A servo turns a gripper's swivel gears through this joint between its output disc and a pinion shaft on the same axis. The disc, which is the datum, is 22 mm across, with four M2 threads 4 mm deep on a 16 mm circle and a 6 mm centring stub 2 mm high. The shaft measures 5.96 mm and comes down to 3 mm above the disc. Its lowest 9 mm carry a flat 0.8 mm deep. Its height must be set by a few tenths during assembly, and then stay. The servo gives 1 N m rated and 2.9 N m at stall. A bracket stands 15 mm from the axis, and a plate lies 19 mm above the disc. One is needed per gripper, 60 a year.

Disc and shaft must share an axis, so one reamed 6 mm bore runs right through: the disc's stub centres the lower end and the shaft enters the upper. Ten millimetres of shaft lie inside, with 1 mm left over the stub for setting the height.

- The body is 22 mm across, like the disc, and 13 mm high. It stays 4 mm off the bracket and 6 mm under the plate.
- Four 2.4 mm holes take long M2 screws down to the disc. At stall each carries 2.9 N m / (4 × 8 mm) = 91 N.
- An M4 set screw, 9 mm up, presses on the flat. It blocks rotation yet lets the shaft slide until it is tightened. The 8 mm wall gives it a long thread, which aluminium needs.

It is turned and reamed from 6061; the cross hole and the screw holes are drilled in a jig.

The model, in build123d:

```python
"""Coupling."""

import math
from build123d import *

CLEAR = {2: 2.4, 2.5: 2.9, 3: 3.4, 4: 4.5, 5: 5.5, 6: 6.6}  # clearance holes, ISO 273
EDGE = 0.3
SHAFT_D = 6
HORN_D = 22
HORN_CIRCLE = 16
COUPLING_H, SET_SCREW_Z = 13, 9


def polar(r, angle, about=(0, 0)):
    return (about[0] + r * math.cos(math.radians(angle)), about[1] + r * math.sin(math.radians(angle)))


HORN_SCREWS = [polar(HORN_CIRCLE / 2, a) for a in range(45, 360, 90)]
LOW, HIGH = (Align.CENTER, Align.CENTER, Align.MIN), (Align.CENTER, Align.CENTER, Align.MAX)


def holes(points, d, z=None, depth=None, up=False):
    """Holes along z: through, or from the face at z down (or up) to a depth."""
    with Locations(*[(x, y, z or 0) for x, y in points]):
        Cylinder(d / 2, depth or 500, align=(LOW if up else HIGH) if depth else Align.CENTER, mode=Mode.SUBTRACT)


def bored(at, way, d, depth, point=False):
    """One hole from a point along a direction; a blind one may end in the drill's point."""
    with Locations(Plane(at, z_dir=way)):
        Cylinder(d / 2, depth, align=LOW, mode=Mode.SUBTRACT)
        if point:
            with Locations((0, 0, depth)):
                Cone(d / 2, 0, d / 2 / math.tan(math.radians(59)), align=LOW, mode=Mode.SUBTRACT)


def lead_in(at, way, d, size=EDGE):
    with Locations(Plane(at, z_dir=way)):
        Cone(d / 2 + size, d / 2, size, align=LOW, mode=Mode.SUBTRACT)


def turned(*points):
    """Revolves a half section (radius, z) about z. Three values are a point that an arc passes through."""
    with BuildSketch(Plane.XZ, mode=Mode.PRIVATE) as sketch:
        with BuildLine():
            for before, a, b in zip(points[-1:] + points, points, points[1:] + points[:1]):
                if len(a) == 3:
                    ThreePointArc(before, a[:2], b)
                elif len(b) == 2:
                    Line(a, b)
        make_face()
    revolve(sketch.sketch, Axis.Z)


def sleeve(bore, d, z0, z1, edge=EDGE):
    turned((bore / 2, z0), (d / 2 - edge, z0), (d / 2, z0 + edge), (d / 2, z1 - edge), (d / 2 - edge, z1), (bore / 2, z1))


with BuildPart() as coupling:
    sleeve(SHAFT_D, HORN_D, 0, COUPLING_H)
    lead_in((0, 0, COUPLING_H), (0, 0, -1), SHAFT_D)
    holes(HORN_SCREWS, CLEAR[2])
    bored((0, 0, SET_SCREW_Z), (1, 0, 0), 4, HORN_D)

result = coupling.part
```
